Two small cameras in a drone's nose judge distance together, so they must keep their directions to each other from -10 to 40 °C. Please design what holds them in line.

Take the point midway between the lens axes as datum, in the plane of the cameras' backs, with x across and z aft. The lens axes are at x = ±28.6. Each camera has a flat back 6.4 mm square and weighs 0.7 g. The plastic nose has two 4 mm bosses at x = ±15 on the same height; they end at z = 0 and have 1.35 mm pilot holes. The lens barrels, 6.5 mm across, reach forward into 6.6 mm bores in the nose. Under each end of your part a tongue of the body comes up to 3.4 mm below the lens line. There is 5 mm free behind. Yearly need: 50,000.

Aluminium keeps the cameras' spacing better than the plastic nose would: over 57.2 mm and 50 K it grows 0.06 mm, against about 0.2 mm for PC-ABS. At this volume it is die-cast in A380, and only the holes are drilled.

The part is a flat bar, 63.6 x 6.2 x 1.4 mm. Both cameras are glued to the same flat face, and that face also seats on the bosses, so no step between surfaces adds an error. The half height of 3.1 mm leaves 0.3 mm over the tongues.

A rib 24 mm long and 2 mm high stiffens the back between the screws and stops 3 mm short of each hole's centre, clear of the screw heads. The ends beyond the screws stay plain, since each carries under a gram. The 2.0 mm holes give a 1.7 mm screw 0.15 mm all round, more than the nose and bar move apart with temperature.

The nose's lens bores leave too little: 0.05 mm round each barrel. At each lens the nose and bar move apart by 0.07 mm over the 50 K, and by 0.04 mm from 20 °C down to -10 °C, so a bar screwed on little more than 0.01 mm off centre lets the cold nose push a lens out of line. Before the nose is made, its bores must be opened to 7 mm, which gives 0.25 mm all round. That alone isn't enough: the screws' 0.15 mm also lets the bar tilt, by 0.29 mm at the lenses, since they lie 28.6 mm out and the screws only 15 mm; and a camera, 3.2 mm in half height, has just 0.2 mm over its tongue. So a jig must hold both lenses within 0.1 mm of their bores' centres while the screws are driven. With the cold's 0.04 mm that makes 0.14 mm, which the opened bores cover.

The part in build123d (millimetres):

```python
"""Vision bracket."""

import math
from build123d import *

DRAFT = 1.0
CLEAR_D = 2.0
EYE_X = 28.6


def tan(degrees):
    return math.tan(math.radians(degrees))


def outline(corners, radii):
    """A closed flat wire through the corners, each rounded by its radius."""
    points = [Vector(*c) for c in corners]
    radii = radii if isinstance(radii, list) else [radii] * len(points)
    ways = [((a - p), (b - p)) for a, p, b in zip(points[-1:] + points, points, points[1:] + points[:1])]
    halves = [math.radians(a.get_angle(b)) / 2 for a, b in ways]
    wanted = [r / math.tan(h) for r, h in zip(radii, halves)]
    room = [min(1, 0.98 * b.length / max(t + u, 1e-9)) for (a, b), t, u in zip(ways, wanted, wanted[1:] + wanted[:1])]
    arcs = []
    for k, (p, (a, b), h) in enumerate(zip(points, ways, halves)):
        t, a, b = wanted[k] * min(room[k - 1], room[k]), a.normalized(), b.normalized()
        arcs.append((p + a * t, p + (a + b).normalized() * (t * (1 - math.sin(h)) / math.cos(h)) if t else None, p + b * t))
    edges = []
    for (start, middle, end), following in zip(arcs, arcs[1:] + arcs[:1]):
        if middle is not None:
            edges.append(Edge.make_three_point_arc(start, middle, end))
        edges.append(Edge.make_line(end, following[0]))
    return Wire(edges)


def oblong(width, length, x=0, y=0):
    return [(x + width / 2, y - length / 2), (x + width / 2, y + length / 2), (x - width / 2, y + length / 2), (x - width / 2, y - length / 2)]


def inset(corners, by):
    """The outline with each side moved inward, all by one distance or each by its own."""
    points = [Vector(*c) for c in corners]
    sides = [(b - a).normalized() for a, b in zip(points, points[1:] + points[:1])]
    turn = math.copysign(1, sum(a.cross(b).Z for a, b in zip(points, points[1:] + points[:1])))
    by = by if isinstance(by, list) else [by] * len(points)
    moved = []
    for k, p in enumerate(points):
        a, b = sides[k - 1], sides[k]
        q = p + (b * by[k - 1] - a * by[k]) * (turn / a.cross(b).Z)
        moved.append((q.X, q.Y))
    return moved


def hull(rows, radii, wall=0.0, ruled=False, at=Plane.XY):
    """A solid through rows (height, corners); with a wall, the room inside it, open at both ends."""
    wires = []
    for k, (height, corners) in enumerate(rows):
        own = radii[k] if isinstance(radii, tuple) else radii
        own = own if isinstance(own, list) else [own] * len(corners)
        if wall:
            (h0, before), (h1, after) = rows[max(k - 1, 0)], rows[min(k + 1, len(rows) - 1)]
            steps = []
            for i, corner in enumerate(corners):
                j = (i + 1) % len(corners)
                side = (Vector(*corners[j]) - Vector(*corner)).normalized()
                drift = (Vector(*after[i]) + Vector(*after[j]) - Vector(*before[i]) - Vector(*before[j])) / 2
                steps.append(wall * math.hypot(1, side.cross(drift).Z / (h1 - h0)))
            corners, own = inset(corners, steps), [r and max(r - wall, 0.3) for r in own]
        wires.append(outline([at.from_local_coords((x, y, height)) for x, y in corners], own))
    return Solid.make_loft(wires, ruled)


def prism(corners, radius, start, end, draft=DRAFT, at=Plane.XY):
    """An outline as drawn at start, run to end; a positive draft narrows it on the way."""
    step = abs(end - start) * tan(draft)
    radii = radius if isinstance(radius, list) else [radius] * len(corners)
    return hull([(start, corners), (end, inset(corners, step))], (radii, [r and max(r - step, 0.15) for r in radii]), ruled=True, at=at)


BRACKET_SCREW_X = 15


def vision_bracket_body():
    with BuildPart() as bracket:
        add(prism(oblong(2 * EYE_X + 6.4, 6.2), 1.5, 0, 1.4, 3))
        add(prism(oblong(2 * BRACKET_SCREW_X - 6, 1.8), 0.8, 1.4, 3.4, 5))
    return bracket.part


with BuildPart() as bracket:
    add(vision_bracket_body())
    with GridLocations(2 * BRACKET_SCREW_X, 0, 2, 1):
        Hole(CLEAR_D / 2)

result = bracket.part
```
